- In a turning camera head, five leads are pushed up a hollow spindle. This part turns them to the rear without anyone reaching in.
- Leads: four of 2.5 mm and one of 2 mm, with plugs of up to 7 × 3.5 mm.
- It sits on a flat base with an 18 mm hole, in line with the spindle's 18 mm bore. The spindle ends 6 mm below the base's top.
- Two cheeks stand on the base, 21 mm apart, either side of the hole.
- A gear wheel of 33.7 mm outside diameter turns above, its axis across the cheeks; its lowest point is 13.2 mm over the base, above the hole's centre.
- Room along the cheeks: 15 mm ahead of the hole's centre and 22 mm behind.
- The leads don't move in use. 100 a year.

The leads arrive blind, so they need a closed elbow with nothing to catch on. It is hollow, thin and small, which suits sintered nylon: PA12 with 1.2 mm walls.

A spigot of 17.6 mm drops 5 mm into the base's hole and is bonded there. It stops 1 mm short of the spindle. Its 15.2 mm bore passes the plugs one after another. With a plain chamfer of 0.3 mm they could hang up on its lower end, for the bore's wall stands 1.4 mm inside the spindle's all round. So a 60° countersink opens this mouth to 17.2 mm. It is cut after sintering, which wouldn't form the 0.2 mm edge that remains. That leaves a step of 0.4 mm, to be tried with the leads' own plugs. The countersink needs a blunt tip, at least 5 mm across: a sharp one would reach 9.9 mm above the base, and come out through the roof.

Above the base the guide is a box 20.6 mm wide, which the cheeks keep square with 0.2 mm each side. The front is closed, and a straight roof rises to the rear at 30° over the whole bore, which pushes plugs over to the rear wherever they rise. A front corner rounded to 10 mm would end over the hole's centre, and a plug that rose behind it could stop against a flat roof. The roof is 9 mm high outside over the hole's centre and 13.4 mm at the bore's rear edge, and runs level from there. It clears the gear by 1.4 mm, so no lead can touch the teeth. At the rear the box is open, 18.2 × 11 mm, and the leads come out under the gear.

The part in OpenSCAD (millimetres):

```openscad
// Lead guide. An elbow between two cheeks: it turns the leads, as they are pushed up the spindle, out to the rear under the gear wheel.
// The origin is the hole's centre at the top of the base, and +Y is the rear.

$fn = 96;
eps = 0.01;

TAN_30 = tan(30);  // the roof's slope, and half the countersink's angle
LOOSE_FIT = 0.4;  // taken off the spigot's diameter and the box's width
SPINDLE_BORE = 18;
GUIDE_Y = [-10, 12];
GUIDE_WALL = 1.2;
GUIDE_SPIGOT = 5;
GUIDE_H = [9, 13.4];  // over the hole's centre, and from the bore's rear edge on
GUIDE_MOUTH = 17.2;  // countersunk after sintering, for its edge is only 0.2 thick
HOUSING_GAP = 21;

spigot = SPINDLE_BORE - LOOSE_FIT;
half = (HOUSING_GAP - LOOSE_FIT) / 2;
bore = spigot - 2 * GUIDE_WALL;

// Opens a hole in the underside to the mouth's diameter at 60 degrees; the cone's tip lies inside the hole.
module countersink(d, mouth) {
    translate([0, 0, -eps])
        cylinder(h = (mouth - d) / TAN_30 + eps, r1 = mouth / 2 + eps * TAN_30, r2 = d - mouth / 2);
}

// The box's outline, or one so far inside it that runs out at the rear; its roof slopes over the whole bore.
module guide_side(inset) {
    front = GUIDE_Y[0] + inset;
    rear = GUIDE_Y[1] + inset;
    middle = GUIDE_H[0] - 2 * TAN_30 * inset;  // 2 tan 30 = 1 / cos 30
    top = GUIDE_H[1] - inset;
    polygon([
        [front, inset],
        [rear, inset],
        [rear, top],
        [(top - middle) / TAN_30, top],
        [front, middle + front * TAN_30]
    ]);
}

module guide_box(inset) {
    rotate([90, 0, 90])
        linear_extrude(height = 2 * (half - inset), center = true)
            guide_side(inset);
}

difference() {
    union() {
        guide_box(0);
        translate([0, 0, -GUIDE_SPIGOT])
            cylinder(h = GUIDE_SPIGOT + GUIDE_WALL / 2, d = spigot);
    }
    guide_box(GUIDE_WALL);
    translate([0, 0, -GUIDE_SPIGOT - 1])
        cylinder(h = GUIDE_SPIGOT + GUIDE_WALL + 2, d = bore);
    translate([0, 0, -GUIDE_SPIGOT])
        countersink(bore, GUIDE_MOUTH);
}
```
